One side of a robot's elbow pivot hangs from the upper arm on this piece. Datum: shoulder centre, x outward, y to the rear, z up.

It mounts on a flat face at x 36, with M4 threads at (y, z): (50.5, −160), (50.5, −178), (50.5, −196), (50.5, −214), (43, −229) and (31, −239). The pivot runs along x at y 6, z −295, in a 20 x 32 x 7 mm ball bearing whose outer face is at x 54. The bearing must not slip inward.

A drive barrel of 43 mm radius about y 0, z −197 reaches x 42, with a crank turning beyond it. In front of the pivot, a lug on the forearm swings up through 120°, never closer to the axis than 34 mm.

The bearing's force runs along the arm: 1,600 N rated, 3,000 N peak. Indoor use, 40 a year.

The bearing sits 11 mm further out than the plate's middle, so the peak force bends the plate sideways as well as pulling it. I mill it from 7075-T6: a 7 mm blade with a boss standing out to x 54.

Just below the last screw the blade is about 38 mm wide. Sideways bending gives 6 × 3,000 × 11 / (38 × 7²) = 106 MPa. The force also runs 24 mm in front of the blade's middle, which adds 43, and plain pull adds 11. Together that is about 160 MPa, against a yield near 500.

The boss has 29 mm radius at the blade, 5 mm inside the lug's path. A lip behind the seat stops the bearing from moving inward.

A round cut of 43.5 mm radius clears the drive barrel. The blade runs down behind it, and its front edge slopes back so that the rising lug passes. The six screws are countersunk, which leaves the crank's side flush.

The part in build123d (millimetres):

```python
"""Left elbow cheek."""

import math
from dataclasses import dataclass, replace
from build123d import *

BEARING_PRESS = 0.01
LEAD_IN = 0.5  # chamfer on pilots, seats and bores
ARM_STEP = -150
CRANK_Z = -197
ELBOW_BARREL_R = 43
ELBOW_BLOCK = 36
ELBOW_BACK = 57
ELBOW = (6, -295)
ELBOW_BOSS_R, ELBOW_CHEEK_T, ELBOW_OUT = 29, 7, 54
THREAD = {2.5: (0.45, 2.9, 4.5, 5.5, 5.5, 2), 3: (0.5, 3.4, 5.5, 6.5, 6.72, 2.5), 4: (0.7, 4.5, 7, 8, 8.96, 3), 5: (0.8, 5.5, 8.5, 10, 11.2, 4), 6: (1, 6.6, 10, 11, 13.44, 5),
          8: (1.25, 9, 13, 14, 17.92, 6), 10: (1.5, 11, 16, 18, 22.4, 8)}
CAP, FLUSH, BUTTON = "ISO4762", "ISO10642", "ISO7380"
ADD = Mode.ADD
CUT = Mode.SUBTRACT
X, Y, Z = Vector(1, 0, 0), Vector(0, 1, 0), Vector(0, 0, 1)


def circle(d, at=(0, 0)):
    return Face(Wire.make_circle(d / 2, Plane(origin=(*at, 0))))


def outline(points):
    """A closed outline through (x, y) or (x, y, corner radius)."""
    face = Face(Wire.make_polygon([(*p[:2], 0) for p in points]))
    for p in points:
        if len(p) > 2 and p[2]:
            face = face.fillet_2d(p[2], [min(face.vertices(), key=lambda v: math.dist((v.X, v.Y), p[:2]))])
    return face if face.normal_at().Z > 0 else -face


def merged(faces, less=()):
    """One sketch of several, less others."""
    sketch = faces[0].fuse(*faces[1:]) if len(faces) > 1 else faces[0]
    sketch = sketch.cut(*less) if less else sketch
    return max(Compound(list(sketch) if isinstance(sketch, list) else [sketch]).clean().faces(), key=lambda f: f.area)


def blended(face, radius, where=lambda x, y: True):
    """Rounds the sketch's sharp corners."""
    def sharp(v):
        ways = [e.tangent_at(0 if (e.position_at(0) - Vector(v)).length < 1e-4 else 1) for e in face.edges() if any((Vector(w) - Vector(v)).length < 1e-4 for w in e.vertices())]
        return len(ways) == 2 and abs(ways[0].dot(ways[1])) < 0.999
    return face.fillet_2d(radius, [v for v in face.vertices() if sharp(v) and where(v.X, v.Y)])


def across(axis, at):
    """The sketch plane square to an axis: (y, z) for x, (x, z) for y, (x, y) for z."""
    return {"x": Plane.YZ.offset(at), "y": Plane.XZ.offset(-at), "z": Plane.XY.offset(at)}[axis]


def pad(sketch, axis, start, end, mode=ADD):
    """Extrudes a sketch, or several, along an axis."""
    way = {"x": X, "y": Y, "z": Z}[axis] * math.copysign(1, end - start)
    faces = [across(axis, start) * f for f in (sketch if isinstance(sketch, list) else [sketch])]
    extrude(faces, amount=abs(end - start), dir=way, mode=mode)


def revolved(profile):
    return Solid.revolve(Plane.XZ * outline(profile), 360, Axis.Z)


def turn(profile, at=Location(), mode=ADD):
    """Revolves a profile of (radius, z) about the z axis of a place."""
    add(at * revolved(profile), mode=mode)


def spot(point, way, x=None):
    """A place whose z axis points that way."""
    way = Vector(way).normalized()
    return Plane(origin=point, z_dir=way, x_dir=x if x is not None else X if abs(way.X) < 1e-6 else Z.cross(way)).location


def point(frame, p=(0, 0, 0)):
    return [round(v, 6) for v in (frame * Pos(*p)).position]


@dataclass(frozen=True)
class Bolts:
    """A set of like screws: each stands at a spot and passes grip before its thread takes hold."""
    kind: str
    size: float
    length: float
    grip: float
    spots: list

    @property
    def name(self):
        return {CAP: "Cap screw", FLUSH: "Flush screw", BUTTON: "Button screw"}[self.kind] + f" M{self.size}x{self.length}"

    @property
    def depth(self):
        return math.ceil(self.length + 1.5 * THREAD[self.size][0])

    def seen_from(self, frame):
        return replace(self, spots=[frame.inverse() * s for s in self.spots])

    def placed(self, frame):
        return replace(self, spots=[frame * s for s in self.spots])

    def threads(self):
        return [{"male": False, "d": self.size, "pitch": THREAD[self.size][0], "from": point(s, (0, 0, -self.grip)), "to": point(s, (0, 0, -self.depth))} for s in self.spots]


def holes(spots, profile):
    tool = revolved(profile)
    add([s * tool for s in spots], mode=CUT)


def clear(bolts, sink=0, extra=0.0):
    """Clearance holes, countersunk for flush heads; sink: the counterbore above the head's seat."""
    _, hole, _, bore, cone, _ = THREAD[bolts.size]
    top = [(hole / 2, (hole - cone) / 2), (cone / 2 + sink, sink)] if bolts.kind == FLUSH else [(hole / 2, 0), (bore / 2, 0), (bore / 2, sink)][:3 if sink else 1]
    holes(bolts.spots, [(0, -bolts.grip - extra), (hole / 2, -bolts.grip - extra), *top, (0, sink)])


def edges_at(part, axis, at, where=lambda c: True):
    """The edges that lie in the plane square to an axis."""
    k = "xyz".index(axis)
    return [e for e in part.edges() if all(abs(tuple(e.position_at(t))[k] - at) < 1e-4 for t in (0, 0.37, 1)) and where(e.position_at(0.5))]


@dataclass(frozen=True)
class Module:
    """A rotary joint module. Its output face is z = 0, and its body lies toward +z."""
    name: str
    reducer: str
    ratio: int
    rated: float  # N m at the output: the less of the reducer's permissible average torque and what the motor gives through it
    peak: float
    torque: float  # N m of the motor
    case_d: float
    case_pcd: float
    case_screw: tuple  # size, count, length
    proud: float  # how far the output stands in front of the case
    gear_end: float
    cup_d: float
    out_d: float
    out_t: float
    out_pcd: float
    out_screw: tuple  # size, count
    pilot: tuple  # diameter, height
    housing_d: float
    rear_pcd: float
    rear_screw: float
    web: float
    stator: tuple  # outside, inside, stack, overhang of the windings
    rotor_bore: float
    bearing: tuple
    tube: tuple  # outside, bore
    brake: tuple  # diameter, length
    grams: tuple  # reducer, motor, brake
    leads: tuple  # the motor's wire, its rated amps, and the width of its slot in the end shield

    stack_z = property(lambda m: m.gear_end + m.web + 1 + m.stator[3])
    stack_end = property(lambda m: m.stack_z + m.stator[2])
    shield_z = property(lambda m: m.stack_end + m.stator[3] + 1)
    shield_end = property(lambda m: m.shield_z + m.web)
    brake_end = property(lambda m: m.shield_end + m.brake[1])
    board_z = property(lambda m: m.brake_end + 7)
    front_bearing_z = property(lambda m: m.gear_end - 4)
    rear_bearing_z = property(lambda m: m.shield_end - 1 - m.bearing[2])
    spigot_z = property(lambda m: m.gear_end - 5)
    nose_d = property(lambda m: m.bearing[0] - 1)
    nose_flats = property(lambda m: round(0.92 * m.nose_d, 1))
    input_span = property(lambda m: (m.out_t + 2, m.spigot_z - 1))
    brake_span = property(lambda m: (m.shield_end + 1.5, m.brake_end + 2.5))
    lead_r = property(lambda m: m.stator[0] / 2 - 3.5 if m.case_d < 80 else m.stator[0] / 2 - 6)
    brake_lead_r = property(lambda m: m.brake[0] / 2 - 2)
    plug_x = property(lambda m: 40 if m.case_d > 100 else m.tube[0] / 2 + 11)
    standoff = property(lambda m: (m.rear_screw, m.board_z - m.shield_end - EAR_T, m.web + EAR_T + 2 * m.rear_screw))


EAR_T = 2
SIZE_20 = Module("Size 20", "strain wave reducer, high-torque cup unit 20, with crossed roller bearing and seal", 160, 64, 120, 0.6, 74, 66.5, (3, 6, 40), 4, 32, 51, 56, 13, 40, (4, 6), (22, 2),
                 74, 66.5, 2.5, 3, (60, 44, 12, 5), 33, (20, 32, 7), (14, 11.5), (44, 6), (600, 210, 60), ("AWG22", 6.5, 5.5))


def ring_seat(bearing):
    """Radius of the bore that a bearing's outer ring is pressed into."""
    return (bearing[1] - BEARING_PRESS) / 2


CHEEK_SPOTS = [(50.5, -160), (50.5, -178), (50.5, -196), (50.5, -214), (43, -229), (31, -239)]
cheek_bolts = lambda side: Bolts(FLUSH, 4, 16, ELBOW_CHEEK_T, [spot((side * (ELBOW_BLOCK + ELBOW_CHEEK_T), *p), side * X) for p in CHEEK_SPOTS])
ELBOW_BEARING = SIZE_20.bearing
side = 1

(y, z), inner = ELBOW, ELBOW_BLOCK
blade = outline([(43, ARM_STEP - 2), (ELBOW_BACK, ARM_STEP - 2), (ELBOW_BACK, CRANK_Z - 28, 12), (y + ELBOW_BOSS_R - 2, z - 6), (y, z), (y - 8, z + 22), (14, CRANK_Z - 47, 8), (14, CRANK_Z), (43, CRANK_Z)])
with BuildPart() as cheek:
    pad(blended(merged([blade, circle(2 * ELBOW_BOSS_R, ELBOW)], [circle(2 * ELBOW_BARREL_R + 1, (0, CRANK_Z))]), 5, lambda u, v: v < z + 32), "x", side * inner, side * (inner + ELBOW_CHEEK_T))
    frame = spot((side * ELBOW_OUT, y, z), side * X)
    pad(circle(2 * ELBOW_BOSS_R - 1, ELBOW), "x", side * (inner + ELBOW_CHEEK_T), side * ELBOW_OUT)
    chamfer(edges_at(cheek, "x", side * ELBOW_OUT), 2.5)
    seat, width = ring_seat(ELBOW_BEARING), ELBOW_BEARING[2]
    turn([(0, 0), (seat + LEAD_IN, 0), (seat, -LEAD_IN), (seat, -width), (seat - 1.5, -width), (seat - 1.5, -20), (0, -20)], frame, CUT)
    clear(cheek_bolts(side))

result = cheek.part
```
